A servo's flat lead leaves through a notch in the end of its case, and water must stay out there. Sizes run from the lead's axis and the case's outer face.

- Lead: three 1.2 mm cores side by side, joined by 0.5 mm webs.
- Notch: through a 2.25 mm wall, 4.6 to 4.9 mm wide, from 1.4 below the axis to 1.4 above, where the lower edge of a metal band closes it over the outer 0.6 mm only.
- From 1.3 mm inward, the wall continues upward as a lip to 3.2 above the axis, with the gap in it widening to 5.1 mm at the top. A sealing cord is stretched round the lip's outer face and needs support across the gap.
- Inside, a circuit board leaves room to 3.5 mm from the outer face.
- The lead is bent and tugged in use; grease, mud, -10 to +60 °C.
- 30,000 a year, dropped in by hand before the case closes.

Rubber that stands grease and fills an uneven notch points to moulded NBR. The neck is 5.2 x 3.2 mm in a notch 2.8 mm high, so closing the case squeezes it by 0.2 mm above and below, but only under the band's 0.6 mm edge. Further in, nothing stiff presses on its top, and the squeeze comes from the notch's sides, which are 0.15 to 0.3 mm tight each. The passage copies the lead's outline, and these squeezes press it on to the cores.

Flanges of 6.4 x 3.9 mm on both sides of the wall trap the grommet against a tug either way. The inner one is 0.9 mm thick and ends 3.2 mm from the outer face, short of the board.

A tongue 1 mm thick rises from the neck to 2.9 mm above the axis. It fills the gap in the lip flush with its outer face, so the sealing cord has something to lie on. Outside, a 2 mm nose tapering at 11° spreads the bend of the lead.

CAD program (CadQuery, mm):

```python
"""Grommet. Along X on the lead's axis, with the outside of the case at x = 0."""

import cadquery as cq

BODY_L = 40.5
CORNER_R = 0.8
BAND_Z0 = 6.0
WALL = 1.25
LIP_PLAY = 0.05
LIP_H = 1.8
LEAD_IN = 0.3
ROOM_L = 36.0
EDGE_R = 0.3
BLEND_R = 0.2
LABEL_R = 0.5
LEAD_Z = 4.6
CORE_D = 1.2
LEAD_WEB = 0.5
FLANGE_W, FLANGE_H, FLANGE_T, NOSE_W, NOSE_H, NOSE_L, NOSE_TAPER = 6.4, 3.9, 1.1, 5.6, 3.3, 2.0, 11
NOTCH_W = 4.8
NOTCH_SQUEEZE = 0.2
INNER_FLANGE_T = 0.9


def lead_section():
    """Three cores and the webs that bond them."""
    return (
        cq.Sketch()
        .rect(2 * CORE_D, LEAD_WEB)
        .rarray(CORE_D, 1, 3, 1)
        .circle(CORE_D / 2)
        .reset()
        .clean()
    )


wall, neck_h = (BODY_L - ROOM_L) / 2 + 0.05, 2 * (BAND_Z0 - LEAD_Z + NOTCH_SQUEEZE)

flange = (
    cq.Workplane("YZ")
    .rect(FLANGE_W, FLANGE_H)
    .extrude(-FLANGE_T)
    .edges("|X")
    .fillet(LABEL_R)
    .faces("<X")
    .edges()
    .fillet(BLEND_R)
)
nose = (
    cq.Workplane("YZ", origin=(-FLANGE_T, 0, 0))
    .placeSketch(cq.Sketch().rect(NOSE_W, NOSE_H).vertices().fillet(CORNER_R))
    .extrude(-NOSE_L, taper=NOSE_TAPER)
)
grommet = flange.union(nose).faces("<X").edges().fillet(EDGE_R)

# Neck, the tongue that closes the gap in the cover's lip, and the inner flange
neck = cq.Workplane("YZ").rect(NOTCH_W + 2 * NOTCH_SQUEEZE, neck_h).extrude(wall)
tongue = cq.Workplane("XY", origin=(WALL + LIP_PLAY, 0, 0)).box(
    wall - WALL - LIP_PLAY,
    NOTCH_W + 2 * NOTCH_SQUEEZE,
    BAND_Z0 + LIP_H - LEAD_IN - LEAD_Z,
    centered=(False, True, False),
)
inner_flange = (
    cq.Workplane("YZ", origin=(wall, 0, 0))
    .rect(FLANGE_W, FLANGE_H)
    .extrude(INNER_FLANGE_T)
    .edges("|X")
    .fillet(LABEL_R)
)
lead = cq.Workplane("YZ").placeSketch(lead_section()).extrude(2 * wall, both=True)

result = grommet.union(neck).union(tongue).union(inner_flange).cut(lead)
```
